A turbine rotor needs a streamlined nose cap that hides its retaining screw. Crews push it on by thumb and pry it off with a screwdriver, many times over.

Let z = 0 be the rotor's flat nose face, 20 mm across, positive ahead of it. The nose has a 17 mm bore round a 13 mm boss that starts 4.75 mm down. At depths of 8.7 to 11.3 mm the bore widens to an 18.3 mm groove, and a 45° slope leads from it back to the bore. Two 4 mm notches in the face, 1.5 deep, give the screwdriver its way in.

The screw's head is 5.7 mm wide and ends 0.05 mm below the face; the rotor's float can lift it 0.2 mm above.

The cap turns with the rotor at up to 1,230 rpm in drinking water at 2 to 40 °C, and no loose hardware is wanted. We use 80 a year.

With no loose hardware allowed, the cap holds itself by six sprung fingers. PA12 bends often without breaking, and sintering forms the fingers and beads without a mould; the piece is then tumbled and sealed.

The fingers are 1.2 mm thick and 10.8 long, split by 3.8 mm slits. Each bead stands at 18 mm diameter and must bend in 0.5 mm to pass the 17 mm bore. The boss leaves 0.7 mm behind the finger. Treated as a straight beam 8.7 mm long, the finger strains 1.5 × 1.2 × 0.5 / 8.7² = 1.2%.

The bead has a 20° ramp for pushing on and a 45° one for leaving, so it goes in easily, holds harder and still pries off.

The head matches the 20 mm nose and domes up 3.5 mm. Its underside is hollowed 0.5 mm, which keeps 0.3 mm over the screw at full float.

The part in CadQuery (millimetres):

```python
"""Spinner. The rotor's nose face, z = 0 in the brief, lies at z = 87 here; the dome points toward +z."""

import math
import cadquery as cq

LEAD_IN = 0.5
SLIP = 0.1
SINTERED_SLIP = 0.15
NOSE_R = 10
NOSE_END = 87
SPINNER_RISE = 3.5
SPINNER_SEAT_R, BUSH_BOSS_R, FINGERS, FINGER_T, FINGER_SLIT = 8.5, 6.5, 6, 1.2, 3.8  # the spinner's snap: 12 N on, 30 N off
BEAD, BEAD_AT, BEAD_W, BEAD_LEAD, BEAD_RETURN = 0.5, 78, 0.3, 20, 45


def tan(degrees):
    return math.tan(math.radians(degrees))


FINGER_END = BEAD_AT - (BEAD + SINTERED_SLIP) / tan(BEAD_LEAD)

r, bead, crest = SPINNER_SEAT_R - SLIP, SPINNER_SEAT_R + BEAD, BEAD_AT + BEAD_W
dome = (NOSE_R ** 2 + (SPINNER_RISE - LEAD_IN) ** 2) / (2 * (SPINNER_RISE - LEAD_IN))
half = math.asin(NOSE_R / dome) / 2
part = (
    cq.Workplane("XZ")
    .polyline([
        (r - FINGER_T, FINGER_END),
        (SPINNER_SEAT_R - SINTERED_SLIP, FINGER_END),
        (bead, BEAD_AT),
        (bead, crest),
        (r, crest + (bead - r) / tan(BEAD_RETURN)),
        (r, NOSE_END),
        (NOSE_R, NOSE_END),
        (NOSE_R, NOSE_END + LEAD_IN),
    ])
    .threePointArc(
        (dome * math.sin(half), NOSE_END + SPINNER_RISE - dome * (1 - math.cos(half))),
        (0, NOSE_END + SPINNER_RISE),
    )
    .lineTo(0, NOSE_END + LEAD_IN)
    .lineTo(r - FINGER_T - LEAD_IN, NOSE_END + LEAD_IN)
    .lineTo(r - FINGER_T, NOSE_END)
    .close()
    .revolve(360, (0, 0), (0, 1))
)

slit = (
    cq.Workplane("XY")
    .box(NOSE_R - BUSH_BOSS_R, FINGER_SLIT, 2 * (NOSE_END - FINGER_END), centered=(False, True, True))
    .edges("|X")
    .fillet(1)
    .translate((BUSH_BOSS_R, 0, FINGER_END))
)
for k in range(FINGERS):
    part = part.cut(slit.rotate((0, 0, 0), (0, 0, 1), k * 360 / FINGERS))

result = part
```
